Two of the four propellers on a 170 g camera drone turn clockwise, seen from above. This is that one. Heights in mm are from the shoulder on its drive spigot where the flats begin.

- Lift 0.43 N at about 5,400 rpm for long flights, 0.75 N at 7,100 rpm.
- Neighbouring rotor axes are 152 away, with discs at the same height.
- Spigot: round, 4.8 across, from −4.2 to 0; then flats 3.6 apart up to 5.2. A 1.7 mm screw enters its top.
- A decorative cap, 7.2 across, closes the hub over the screw head. It has a 5.3 spigot, 2.4 long, with three ribs measuring 5.5 and a 5.64 bead 1.6 down. Fingers must be able to pull it off.
- Beyond a radius of 55 the blades pass over the body, which stays below height 5 there.
- It will hit walls, furniture and now and then a hand.
- 200,000 a year, plus spares.

A large disc saves power, so the propeller takes 138 mm of the 152 mm available and leaves 14 mm to its neighbour. Polypropylene bends in a knock where a stiffer plastic would break, and the 0.7 mm blade edges are blunt.

The twist follows the airflow. At 0.43 N the air goes down through the disc at about 3.5 m/s. At 22 mm radius the blade moves at 12 m/s, so the air meets it at 16°; at the tip it is 5°. Blade angles of 22° and 12° keep 6 to 7° of attack at both places. The chord is widest, 16.5 mm in plan, at 22 mm radius. Thickness falls from 1.5 mm at the hub to about 1 mm at the tip.

The hub has a round socket for centring and two flats, 0.12 mm wider than the spigot's, for drive. One screw holds it down. Above the screw a 5.4 mm bore with a shallow groove takes the cap's ribs and beads.

The other two propellers are the mirror image of this one and fit the same spigot, so without a mark nothing tells which is which. One on the wrong rotor pushes down and flips the drone at take-off. Each blade therefore carries a letter B on its upper face near the hub, 3 mm tall and raised 0.2 mm. The designer of the mirror image is asked for an A of the same size. Each arm needs the letter of its propeller too, or the letters don't say which rotor is whose. The arms' designer is asked for it, also 3 mm tall and raised 0.2 mm, on top of the arm and 15 mm from the pivot on which it folds: there it shows outside the body and stays clear of it as the arm swings.

The model, in build123d:

```python
"""Propeller B, the clockwise one, made as the mirror image of A. The spigot's shoulder, height 0 in the brief, is at z = 35.6 (SPIGOT_STEP)."""

from functools import cache
from math import radians, tan
from build123d import *

WALL = 1.2
DRAFT = 1.0
FINE_DRAFT = 0.7
LEAD_IN = 0.3
CLEAR = 1.9
SPIGOT_D, SPIGOT_FLATS, SPIGOT_STEP, SPIGOT_TOP = 4.8, 3.6, 35.6, 40.8
HUB_D, HUB_NECK_D, HUB_BOTTOM, HUB_TOP, BLADE_Z = 8.6, 7.2, 32, 45.2, 42.2
BLADE = [(2.5, 6.3, 29, 1.7), (11, 12.1, 26, 1.6), (22, 16.5, 22, 1.5), (34, 15.7, 18.5, 1.35), (47, 13.5, 15.3, 1.2), (59, 11.7, 13, 1.1), (70, 10.2, 12, 1.05)]
PROPELLER_R, TIP_W, TIP_R, BLADE_EDGE, CAMBER, CONING = 69, 10.9, 3.4, 0.7, 0.04, 1
CAP_SPIGOT_D = 5.4
BEAD = 0.12
BEAD_DEPTH = 1.6
LETTER_R, LETTER_RISE = 7, 0.23  # the rise is upright: 0.2 square to the sloping blade
UP = (Align.CENTER, Align.CENTER, Align.MIN)
CUT = Mode.SUBTRACT


def pad(sketch, start, end, draft=DRAFT, mode=Mode.ADD, blend=0):
    with BuildPart() as feature:
        extrude(sketch, amount=abs(end - start), dir=(0, 0, 1), taper=draft)
        if blend:
            fillet(feature.edges().group_by(Axis.Z)[-1], blend)
        if end < start:
            mirror(about=Plane.XY, mode=Mode.REPLACE)
    add(feature.part.moved(Pos(0, 0, start)), mode=mode)


def peg(d, start, end, draft=FINE_DRAFT, mode=Mode.ADD):
    height = abs(end - start)
    radii = (d / 2, d / 2 - height * tan(radians(draft)))[::1 if end > start else -1]
    with Locations((0, 0, min(start, end))):
        if draft:
            Cone(*radii, height, align=UP, mode=mode)
        else:
            Cylinder(d / 2, height, align=UP, mode=mode)


def bore(d, mouth, end, lead_in=LEAD_IN, draft=0):
    """A hole with a chamfer at its mouth."""
    peg(d, mouth, end, draft, CUT)
    if lead_in:
        peg(d + 2 * lead_in, mouth, mouth + (lead_in + 0.1) * (1 if end > mouth else -1), 45, CUT)


def oblong(x0, x1, y0, y1, r=0):
    with BuildSketch() as outline:
        with Locations(((x0 + x1) / 2, (y0 + y1) / 2)):
            if r:
                RectangleRounded(abs(x1 - x0), abs(y1 - y0), r)
            else:
                Rectangle(abs(x1 - x0), abs(y1 - y0))
    return outline.sketch


def spigot_outline(grow):
    with BuildSketch() as outline:
        Circle(SPIGOT_D / 2 + grow)
        Rectangle(2 * SPIGOT_D, SPIGOT_FLATS + 2 * grow, mode=Mode.INTERSECT)
    return outline.sketch


def blade_line(r, chord, pitch, thickness, side):
    """Poles of the upper (1), middle (0) or lower (-1) line of a cambered section; the leading edge is the high one, on +y."""
    rise, arch, z = chord / 2 * tan(radians(pitch)), CAMBER * chord, BLADE_Z + r * tan(radians(CONING))
    return [(-chord / 2, z - rise + side * BLADE_EDGE / 2), (-chord / 6, z - rise / 3 + arch + side * (0.6 * thickness - 0.1)),
            (chord / 6, z + rise / 3 + 1.6 * arch + side * (0.75 * thickness - 0.1)), (chord / 2, z + rise + side * BLADE_EDGE / 2)]


def blade_section(*row):
    with BuildSketch(Plane.YZ.offset(row[0])) as section:
        with BuildLine():
            upper, lower = Bezier(*blade_line(*row, 1)), Bezier(*blade_line(*row, -1))
            Line(upper @ 0, lower @ 0)
            Line(upper @ 1, lower @ 1)
        make_face()
    return section.sketch


def cap_bead(grow):
    """The bead on each rib of the cap's spigot and their groove in the hub, ramped both ways."""
    with BuildPart() as bead:
        for way in (1, -1):
            peg(CAP_SPIGOT_D + 2 * (BEAD + grow), -BEAD_DEPTH, -BEAD_DEPTH + way * 0.55, 17)
    return bead.part


@cache
def make_propeller_a():
    """Turns anticlockwise, seen from above."""
    with BuildPart() as blade:
        loft([blade_section(*row) for row in BLADE])
        with BuildSketch(Plane.XY.offset(BLADE_Z)):  # rounded tip
            add(oblong(PROPELLER_R - TIP_R, PROPELLER_R + TIP_R, -TIP_W, TIP_W))
            add(oblong(0, PROPELLER_R, -TIP_W / 2, TIP_W / 2, TIP_R), mode=CUT)
        extrude(amount=5, both=True, mode=CUT)
    with BuildPart() as propeller:
        with BuildSketch(Plane.XZ):
            Polygon((0, HUB_BOTTOM), (HUB_NECK_D / 2, HUB_BOTTOM), (HUB_NECK_D / 2 + 0.1, BLADE_Z - 4.5), (HUB_D / 2 - 0.04, BLADE_Z - 3),
                    (HUB_D / 2, BLADE_Z), (HUB_D / 2 - 0.04, HUB_TOP - 0.3), (HUB_D / 2 - 0.3, HUB_TOP), (0, HUB_TOP), align=None)
        revolve(axis=Axis.Z)
        with PolarLocations(0, 2):
            add(blade.part)
        bore(SPIGOT_D + 0.2, HUB_BOTTOM, SPIGOT_STEP + 0.2, draft=FINE_DRAFT)
        pad(spigot_outline(0.06), SPIGOT_STEP + 0.2, SPIGOT_TOP, FINE_DRAFT, CUT)
        peg(CLEAR, SPIGOT_TOP, HUB_TOP, 0, CUT)
        bore(CAP_SPIGOT_D, HUB_TOP, SPIGOT_TOP + WALL, 0.2)
        with Locations((0, 0, HUB_TOP)):
            add(cap_bead(0.02), mode=CUT)
    return propeller.part


def letter_b():
    """3 mm tall, on the blade along +x, with its top outward."""
    with BuildSketch() as outline:
        Polygon((0, 0), (1.7, 0), (2.2, 0.5), (2.2, 1.1), (1.8, 1.5), (2.2, 1.9), (2.2, 2.5), (1.7, 3), (0, 3), align=None)
        for y in (0.55, 1.8):
            add(oblong(0.55, 1.6, y, y + 0.65), mode=CUT)
    return Pos(LETTER_R, 1.1) * Rot(0, 0, -90) * outline.sketch


with BuildPart() as blank:
    add(make_propeller_a())
    mirror(about=Plane.XZ, mode=Mode.REPLACE)

with BuildPart() as letter:  # its face follows the blade's upper face
    pad(letter_b(), HUB_BOTTOM, HUB_TOP, 0)
    add(blank.part.moved(Pos(0, 0, LETTER_RISE)), mode=Mode.INTERSECT)

with BuildPart() as propeller:
    add(blank.part)
    with PolarLocations(0, 2):  # added after the mirroring, which would reverse it
        add(letter.part)

result = propeller.part
```
